In the lid of an operator's carrying case sits a 15 inch monitor. We need the front that holds it and closes the lid round it. Datum: the lid's middle, x from hinge to latches, y along the hinge.

The lid is 314 × 436 mm inside, with 17 mm corner radii. It has M4 bosses at x ±143, y ±195. The monitor weighs 1.4 kg and is centred at x 8. Its visible area is 228 × 304 mm, its body 260 × 332 mm, and its ears have M4 threads at x 8 ± 100, y ±174. Its lead must come through at (−140, 100), in a grommet for a 12 mm hole in 2 mm sheet.

The case is carried by hand, set down hard and opened in sunlight, so nothing round the picture may glare. Twenty-five a year.

A flat sheet does the whole job: it hangs the monitor by its ears, and the lid's four bosses carry the sheet. I cut it by laser from 2 mm 5052 aluminium, the thickness that the grommet asks for, and powder coat it black against glare.

The outside is 313 × 435 mm with 17 mm corners, so it drops into the lid with 0.5 mm all round. The window is 230 × 306 mm, centred at x 8, and leaves 1 mm round the picture. That hides the monitor's frame without cutting off the image.

All eight screw holes are 4.5 mm for M4, which allows a little shift when the picture is lined up. The lead's hole is 12.2 mm and lies 12 mm clear of the monitor's body, so the grommet's rim has room.

The model, in OpenSCAD:

```openscad
// Screen bezel.

$fn = 96;

CASE = [324, 446];
CASE_R = 22;
CASE_SHELL = 5;
PANEL_T = 2;
PANEL_SCREWS = [for (x = [-143, 143], y = [-195, 195]) [x, y]];
SCREEN = [230, 306];  // the window, 1 mm clear of a 15 inch 4:3 display all round
SCREEN_X = 8;
SCREEN_SCREWS = [200, 348];
PANEL_HOLE = 12.2;
SCREEN_LEAD_AT = [-140, 100];
CLEAR = 4.5;  // M4

function corners_of(size, about = [0, 0]) =
    [for (i = [-1, 1], j = [-1, 1]) about + [i * size[0] / 2, j * size[1] / 2]];

PANEL = [CASE[0] - 2 * CASE_SHELL - 1, CASE[1] - 2 * CASE_SHELL - 1];

module rounded_rectangle(size, r) {
    offset(r = r)
        square([size[0] - 2 * r, size[1] - 2 * r], center = true);
}

module bezel() {
    linear_extrude(height = PANEL_T)
        difference() {
            rounded_rectangle(PANEL, CASE_R - CASE_SHELL);
            translate([SCREEN_X, 0])
                rounded_rectangle(SCREEN, 3);
            for (p = concat(PANEL_SCREWS, corners_of(SCREEN_SCREWS, [SCREEN_X, 0])))
                translate(p)
                    circle(d = CLEAR);
            translate(SCREEN_LEAD_AT)
                circle(d = PANEL_HOLE);  // the screen's lead
        }
}

bezel();
```
